We need the lever that a driver pulls to open a car door from inside. Measure from its pivot axis: x toward the fingers, z into the cabin, y 0 mid-width.

- Bearings: 7.8 mm half-round seats, open toward −z, in cheeks 19.3 mm apart. Outside them, walls 26.3 mm apart have windows that end at z 2.5, with sprung fingers that can catch 1.3 mm of each shaft end.
- Deck: z 5.7 to 7.7, opening x −10.6 to 14.5. Closed, the tip rests at x 80, z 11.5. Stay below z 24.5.
- Rod clip: eye 22.5 mm from the axis, 21° toward −x when closed, inner face y −4.5; 7.7 mm hole, 2.7 mm land, then 9.5 mm recess.
- Return spring, on the +y side: 9 mm bore, 6.6 mm long, 7 mm leg on the lever, 25 mm leg toward +x under the deck.
- Swing 42°, ending on a rib 8.4 mm from the crank's centre line and on the opening's −x edge.

It sees 250 N at x 65, stopped or with the rod jammed, at −30 to 80 °C. Yearly need: 30,000.

A 250 N pull puts 16,250 N mm into the root, so I choose PA66 + PA6I/6T with 50% glass. PA6 with 30% glass would miss the full pull at 80 °C; this grade is about as strong there as that PA6 is at room temperature. The lever is injection moulded, opening along the pivot, with a slide that cores the grip from below.

The grip is 18 mm wide with 3° of draft and rounded edges. Two 3.1 mm grooves leave a 3.5 mm rib between them. It deepens toward the heel and sweeps into the crank with a 5 mm radius, because a sharp step there would concentrate the bending stress.

The stubs are 7.5 mm, for 0.3 mm of play. Their 1.3 mm tails are cut away on top and catch the fingers. Thrust faces 19 mm apart leave 0.3 mm of end float. An 8.5 mm hub carries the spring.

The crank is 4.5 mm thick beside the cheeks and 7.5 mm from 8 mm below the axis, with a 16.6 mm eye. The extra 3 mm lies on the outside, out to y −12, and leaves 1.15 mm to the wall. With the lever closed, a jammed rod puts 16,250 / (22.5 × cos 21°) = 770 N on it. I estimate that an eye 4.5 mm thick would bear about 540 N, which is 230 N too little. At 7.5 mm, with the same 2.7 mm land, the eye's net section is 58.1 mm² instead of 36.8, and its load about 540 × 58.1 / 36.8 = 850 N. The first mouldings must take the 250 N at 80 °C, both stopped and with the rod jammed, and one must be sawn through the 7.5 mm section to look for voids.

The part in FreeCAD (millimetres):

```python
"""Pull lever, closed. x is the brief's x and y is its z. z runs along the pivot toward the brief's −y, the near side, from 0 on the crank's inner face (the brief's y −4.5)."""

from math import cos, hypot, radians, sin, tan
import FreeCAD as App
import Part
from FreeCAD import Vector

WALL, DRAFT = 2, 0.75
GRAIN_DRAFT = 3  # for the lever's etched grain, which is drawn smooth
DECK_Z = 7.7
UNDER_Z = DECK_Z - WALL
STUB_D = 7.5
PLAY = 0.3
SEAT_W = 3.5
TAIL = 1.3
TAIL_FLAT = 0.7
RING_D, DIMPLE_D, RING_H = 6, 3.6, 0.15  # on a stub's end
HUB_D, CORE_D, LAND_D = 8.5, 3.6, 15.4
WIDTH = 18
EYE_HOLE = 7.7
EYE_LAND = 2.7
SHOULDER = 0.5
CRANK_R, BOSS_D = 22.5, 14.5
LEVER_EYE, EYE_RECESS, LEVER_LEAN = 16.6, 9.5, -21
BACK, BACK_R, FRONT = -9.6, 30, 8.4  # the crank's flanks, from its centre line
GRIP_Z, GRIP_R, HEEL_X = 11.5, 2.4, 16.5
MARK_AT, MARK_D = (19, 18.3), 1.6
LEVER_T = 4.5
CRANK_T, CRANK_STEP = 7.5, 8  # the crank's thickness from so far below the axis, clear of the cheeks
SWING = 42
HEEL_Z, ROOT_X, ROOT_R = DECK_Z + 0.6, 11.5, 5  # the crank's flank sweeps into the heel
TAPER_X, TAPER_R = 32, 20  # from here the grip deepens down to the heel
GROOVE_X, GROOVE_W, GROOVE_FOOT, GROOVE_TOP, GRIP_RIB = (HEEL_X + 0.3, 79), 3.1, HEEL_Z - 1, 18, 3.5
LEVER_BAY = WIDTH + 2 * (SHOULDER + SEAT_W) + PLAY
WIRE = 1.2
SHORT_LEG = 7
SPLAY = 4
SPRING_ROOM = 7.2
COIL_R = UNDER_Z - WIRE / 2


def polar(radius, angle):
    return radius * cos(radians(angle)), radius * sin(radians(angle))


def on_crank(lean, aside, along):
    """A point beside a line that hangs from the pivot at that lean."""
    (x0, y0), (x1, y1) = polar(aside, lean), polar(along, lean - 90)
    return x0 + x1, y0 + y1


def outline(corners, z, grow=0):
    """A polygon of (x, y) or (x, y, corner radius), anticlockwise, at height z; grow moves its sides outward."""
    points = [Vector(corner[0], corner[1], z) for corner in corners]
    ways = [(b - a).normalize() for a, b in zip(points, points[1:] + points[:1])]
    edges = []
    for i, corner in enumerate(corners):
        arriving, leaving = ways[i - 1], ways[i]
        turn = arriving.cross(leaving).z
        tip = points[i] + (arriving - leaving) * (grow / turn)
        radius = 0
        if len(corner) == 3:
            radius = corner[2] + (grow if turn > 0 else -grow)
        reach = radius * abs(turn) / (1 + arriving.dot(leaving))  # from the tip to the ends of its arc
        first, last = tip - arriving * reach, tip + leaving * reach
        if i:
            edges.append(Part.LineSegment(previous, first).toShape())
        else:
            begin = first
        if radius:
            middle = tip + (leaving - arriving).normalize() * (hypot(radius, reach) - radius)
            edges.append(Part.Arc(first, middle, last).toShape())
        previous = last
    edges.append(Part.LineSegment(previous, begin).toShape())
    return Part.Wire(edges)


def plan(xs, y, width, radius=0):
    """The corners of a rectangle between two x, centred on y."""
    (x0, x1), half = xs, width / 2
    corners = [(x0, y - half), (x1, y - half), (x1, y + half), (x0, y + half)]
    return [(*corner, radius) for corner in corners] if radius else corners


def round_end(body, z, radius):
    """Fillet the edges that lie at height z."""
    rim = [edge for edge in body.Edges if all(abs(v.Z - z) < 1e-6 for v in edge.Vertexes)]
    return body.makeFillet(radius, rim)


def drafted(corners, start, end, angle=DRAFT, true_at=None, edge=0):
    """The outline drawn along z, narrowing from start to end; it has its own size at start, or at true_at. edge rounds the end."""
    neutral = start if true_at is None else true_at
    slope = tan(radians(angle)) * (1 if end > start else -1)
    sections = [outline(corners, z, (neutral - z) * slope) for z in (start, end)]
    body = Part.makeLoft(sections, True, True)
    return round_end(body, end, edge) if edge else body


def drafted_disc(diameter, start, end, angle=DRAFT, true_at=None, at=(0, 0)):
    """A disc drawn along z, narrowing from start to end; it has its own size at start, or at true_at."""
    slope, height = tan(radians(angle)), abs(end - start)
    radius = diameter / 2 + (0 if true_at is None else abs(true_at - start) * slope)
    base = Vector(*at, start)
    cone = Part.makeCone(radius, radius - height * slope, height, base, Vector(0, 0, end - start))
    return cone.rotated(base, Vector(0, 0, 1), 90)  # the eye's seam lies within the arm, the thrust faces' in what is cut away


def trunnion():
    """Thrust boss, hub and two stubs. Each is a round journal with a tail, whose top is cut away to clear its window."""
    middle = LEVER_T - WIDTH / 2
    bottom, top = middle - LEVER_BAY / 2 - TAIL, middle + LEVER_BAY / 2 + TAIL
    profile = [
        (0, bottom),
        (RING_D / 2, bottom),
        (STUB_D / 2, bottom + RING_H),
        (STUB_D / 2, top - RING_H),
        (RING_D / 2, top),
        (DIMPLE_D / 2, top),
        (DIMPLE_D / 2, top - RING_H),
        (0, top - RING_H),
        (0, bottom),
    ]
    hub = Part.Face(Part.makePolygon([Vector(0, y, z) for y, z in profile])).revolve(Vector(0, 0, 0), Vector(0, 0, 1), 360)
    for end in (bottom, top):
        window = Part.makeBox(STUB_D, STUB_D, 2 * (TAIL + PLAY), Vector(-STUB_D / 2, TAIL_FLAT, end - TAIL - PLAY))
        hub = hub.cut(window.rotated(Vector(0, 0, 0), Vector(0, 0, 1), -SWING / 2))
    hub = hub.fuse(drafted_disc(BOSS_D, 0, LEVER_T + SHOULDER, GRAIN_DRAFT, LEVER_T))
    return hub.fuse(drafted_disc(HUB_D, 0, LEVER_T - WIDTH - SHOULDER, 0.5))


def hub_core():
    """The blind hole that cores the hub."""
    return drafted_disc(CORE_D, LEVER_T - (WIDTH + LEVER_BAY) / 2 - TAIL, LEVER_T + WALL, 0.5)


def root_pocket():
    """The pocket that cores the lever's root from the near side."""
    far = LEVER_T - WIDTH
    corners = [(13, 17.6), (7.3, 16.1), (-1.2, 9.2), (0, 4.5), (5, 4.5), (7.5, 11), (12.8, 13.6)]
    pocket = drafted(corners, LEVER_T + SHOULDER, far + 3, 1)
    return pocket.cut(drafted(plan((-3, HEEL_X), 0, 2 * (DECK_Z + 0.7)), far, far + SPRING_ROOM + WALL, 1))  # a step round the spring's room


def grip_grooves():
    """Two grooves that core the grip from below."""
    near, other = (
        drafted(plan(GROOVE_X, WIDTH / 2 - LEVER_T + side * (GROOVE_W + GRIP_RIB) / 2, GROOVE_W, 1.2), GROOVE_FOOT, GROOVE_TOP, 1, GRIP_Z)
        for side in (-1, 1)
    )
    x0, x1 = GROOVE_X
    corners = [(x0 - 1, 0), (x1 + 3, 0), (x1 + 3, GRIP_Z), (x1 - 6, GROOVE_TOP - 1), (x0 - 1, GROOVE_TOP), (x0 - 1, 0)]
    floor = Part.Face(Part.makePolygon([Vector(x, y, -WIDTH) for x, y in corners])).extrude(Vector(0, 0, 2 * WIDTH))  # their floor follows the grip's top
    return near.fuse(other).rotated(Vector(0, 0, 0), Vector(1, 0, 0), -90).common(floor)


def at(aside, along, *radius):
    return (*on_crank(LEVER_LEAN, aside, along), *radius)


far = LEVER_T - WIDTH
grip = [at(BACK, 8, 3.6), at(-1, 8, 3.6), (5, HEEL_Z, 3), (HEEL_X, HEEL_Z, TAPER_R), (TAPER_X, GRIP_Z, TAPER_R), (90, GRIP_Z, 3.3), (78.5, 20.1, 11), at(BACK, -19.7, BACK_R)]
flank_top = at(FRONT, -7)
root = [at(BACK + 4, -3), (3, -3), flank_top, (ROOT_X, HEEL_Z, ROOT_R), (HEEL_X, HEEL_Z), (HEEL_X, GRIP_Z + 4), (6, GRIP_Z + 4)]

eye_at = at(0, CRANK_R)
arm = [at(BACK, 4), at(BACK, CRANK_R), eye_at, at(FRONT, CRANK_R - 5.5), flank_top, at(0, -3)]
eye = drafted_disc(LEVER_EYE, 0, CRANK_T, 1, at=eye_at)
crank = round_end(drafted(arm, 0, CRANK_T, 1).fuse(eye).removeSplitter(), CRANK_T, 0.5)
cheek_room = [at(-15, CRANK_STEP), at(15, CRANK_STEP), at(15, -15), at(-15, -15)]
crank = crank.cut(drafted(cheek_room, CRANK_T + 1, LEVER_T, 1, LEVER_T, edge=1.5))  # the step's foot is rounded

# Room for the spring, all below the deck: the short leg lies against its back wall, and its roof parks the long leg for fitting
r = -on_crank(-SPLAY, -COIL_R - WIRE / 2, SHORT_LEG)[0]
room = [(HEEL_X, -10), (HEEL_X, r), (*at(-r, -r * tan(radians(45 + LEVER_LEAN / 2))), r), at(-r, 12)]
core = [at(0.3 - r, -2.5), at(0.3 - r, 10), at(3, 10), at(3, 0), at(0, -2.5)]  # beside the hub

lever = crank
for end in (LEVER_T, far):
    lever = lever.fuse(drafted(grip, 0, end, GRAIN_DRAFT, edge=GRIP_R)).fuse(drafted(root, 0, end, 1))
lever = lever.fuse(drafted_disc(LAND_D, far + GRIP_R, far - SHOULDER))  # the far thrust face
lever = lever.cut(drafted(room, far - SHOULDER, far + SPRING_ROOM, 0.5, far + SPRING_ROOM)).cut(drafted(core, far, 0, 0.5))
lever = lever.fuse(trunnion())
lever = lever.cut(root_pocket()).cut(hub_core()).cut(grip_grooves())
lever = lever.cut(Part.makeCylinder(EYE_HOLE / 2, CRANK_T, Vector(*eye_at, 0)))
lever = lever.cut(Part.makeCylinder(EYE_RECESS / 2, CRANK_T - EYE_LAND, Vector(*eye_at, EYE_LAND)))
lever = lever.cut(Part.makeCylinder(MARK_D / 2, 0.4, Vector(*MARK_AT, LEVER_T - 0.4)))  # ejector mark

result = lever.removeSplitter()
Part.show(result)
```
